An AC magnet lets go 120 times a second unless part of each outer pole has its flux delayed by a closed conducting loop, and this loop is wanted 6,000 times a year. The pole is 16 mm deep; a groove across its face begins 4.5 mm in from the outer edge and is 1.5 mm wide and 2.5 deep, with an undercut of 0.4 by 0.7 mm at the bottom of its inner side. The armature strikes the pole face at every closing, so the loop must stay tight and below that face.

Induced current does the work, so the loop has to conduct well and have no joint. I stamp it whole from 1.5 mm copper; a bent and soldered wire would have a joint to crack under the blows.

Its window is 4.5 x 16.2 mm and drops over the outer part of the pole with 0.2 mm of play along the stack. All four sides are 1.5 mm wide, so one of them fills the groove's width. Lying on the groove's floor, the ring is 1 mm below the pole face, where the armature can't reach it.

Soft copper also gives the fastening. The bar in the groove is staked down, and its lower 0.7 mm spreads 0.4 mm into the undercut. No glue or screw is needed near the pole face.

The part in build123d (millimetres):

```python
"""Shading ring. The bar in the magnet's groove is staked down, and spreads into the undercut."""

from build123d import *

PLAY = 0.2
MAGNET_W = 48
MAGNET_STACK = 16
RING_X = 18
RING_T = 1.5
RING_STAKE = (0.4, 0.7)


def mid(size, centre=0):
    """The span of that size about a centre."""
    return centre - size / 2, centre + size / 2


def rect(u, v, r=0):
    with BuildSketch() as sketch:
        with Locations((sum(u) / 2, sum(v) / 2)):
            Rectangle(u[1] - u[0], v[1] - v[0])
        if r:
            fillet(sketch.vertices(), r)
    return sketch.sketch


def lay(solid, span, axis, mode):
    """Adds a feature that was grown from z = 0 to the piece in hand, from span[0] toward span[1] along the axis."""
    plane, sense = {"X": (Plane.YZ, 1), "Y": (Plane.XZ, -1), "Z": (Plane.XY, 1)}[axis]
    if (span[1] - span[0]) * sense < 0:
        solid = solid.mirror(Plane.XY)
    add(plane.offset(sense * span[0]).location * solid, mode=mode)


def pad(sketch, span, axis="Z", draft=0, mode=Mode.ADD):
    """Extrudes a sketch over a span; with draft it narrows from the span's start."""
    with BuildPart() as feature:
        extrude(sketch, abs(span[1] - span[0]), dir=(0, 0, 1))
    walls = feature.faces().filter_by(Plane.XY, reverse=True)
    lay(feature.solid().draft(walls, Plane.XY, draft) if draft else feature.part, span, axis, mode)


def cut(sketch, span, axis="Z", draft=0):
    pad(sketch, span, axis, draft, Mode.SUBTRACT)


staked = True

pole, (spread, depth) = MAGNET_W / 2 - RING_X - RING_T, RING_STAKE
edge = -pole / 2 - RING_T
with BuildPart() as ring:
    pad(rect(mid(pole + 2 * RING_T), mid(MAGNET_STACK + 2 * RING_T + PLAY), 1), (0, RING_T))
    cut(rect(mid(pole), mid(MAGNET_STACK + PLAY)), (0, RING_T))
    if staked:
        cut(rect((edge, edge + spread), mid(MAGNET_STACK)), (RING_T - depth, RING_T))
        pad(rect((edge - spread, edge), mid(MAGNET_STACK)), (0, depth))

result = ring.part
```
